The long edges of our stacked pouch cells are cut laminate, and they face an earthed aluminium wall that may differ from them by 400 V. Close that side off.

Measure y from the stack's middle and z from the top of the insulating sheet on the floor. A second sheet covers the stack, its top at z = 28.2. Both sheets end at y = 105.7. The cells' thick pockets end at y = 99, and their sealed edges reach y = 108. The wall's inner face is at y = 109.1. It runs into the floor with an inner radius of 3.4 mm, centred at y = 105.7 and z = 3.2. Above the upper sheet 1.8 mm is free. Lengthwise there is about 261 mm between a case corner and a sleeve's plastic eye. Creepage must be at least 3.2 mm. The piece goes on from the side before the stack enters its case. Two per module, 2,400,000 a year.

Only 1.1 mm lies between the pouch edge and the wall, so the insulation must be thin and still hold its own shape while the stack is lowered in. A PET channel with a 0.5 mm wall does that. It leaves 0.35 mm to the pouches and 0.25 mm to the case; a 1 mm wall would leave next to nothing.

The section is constant, so it is extruded and cut to 260 mm. The lower leg rests on the floor's sheet and the upper one lies on top of the upper sheet. Each has a 7 mm flat that ends level with the sheet's edge, so the lap is over twice the creepage asked. The flats start at y = 98.7, low enough beside the sloping pockets to clear them.

The bends have a middle radius of 2.9 mm, which makes 3.15 mm outside. They nest in the case's 3.4 mm foot radius. Both bends are alike, so one piece fits either side of the stack.

The model, in CadQuery:

```python
"""Side strip. A channel round the pouches' cut edges, which laps both insulating sheets.

Here y = 0 is the sheets' edge, 105.7 mm from the stack's middle; z = 0 is the top of the floor's sheet.
"""

import cadquery as cq

CELLS = 4
CELL_T = 6.9
GLUE_T = 0.1
FILM_T = 0.2
PITCH = CELL_T + GLUE_T
STRIP_L = 260
STRIP_T = 0.5
STRIP_LAP = 7
STRIP_R = 2.9
STRIP_SIDE = CELLS * PITCH + FILM_T - 2 * STRIP_R

# STRIP_R is the bend radius of the sheet's middle line
outer_r = STRIP_R + STRIP_T / 2
inner_r = STRIP_R - STRIP_T / 2

channel = (
    cq.Workplane("YZ")
    .moveTo(-STRIP_LAP, 0)
    .hLine(STRIP_LAP)
    .tangentArcPoint((outer_r, outer_r))
    .vLine(STRIP_SIDE)
    .tangentArcPoint((-outer_r, outer_r))
    .hLine(-STRIP_LAP)
    .vLine(-STRIP_T)
    .hLine(STRIP_LAP)
    .tangentArcPoint((inner_r, -inner_r))
    .vLine(-STRIP_SIDE)
    .tangentArcPoint((-inner_r, -inner_r))
    .hLine(-STRIP_LAP)
    .close()
    .extrude(STRIP_L / 2, both=True)
)

result = channel
```
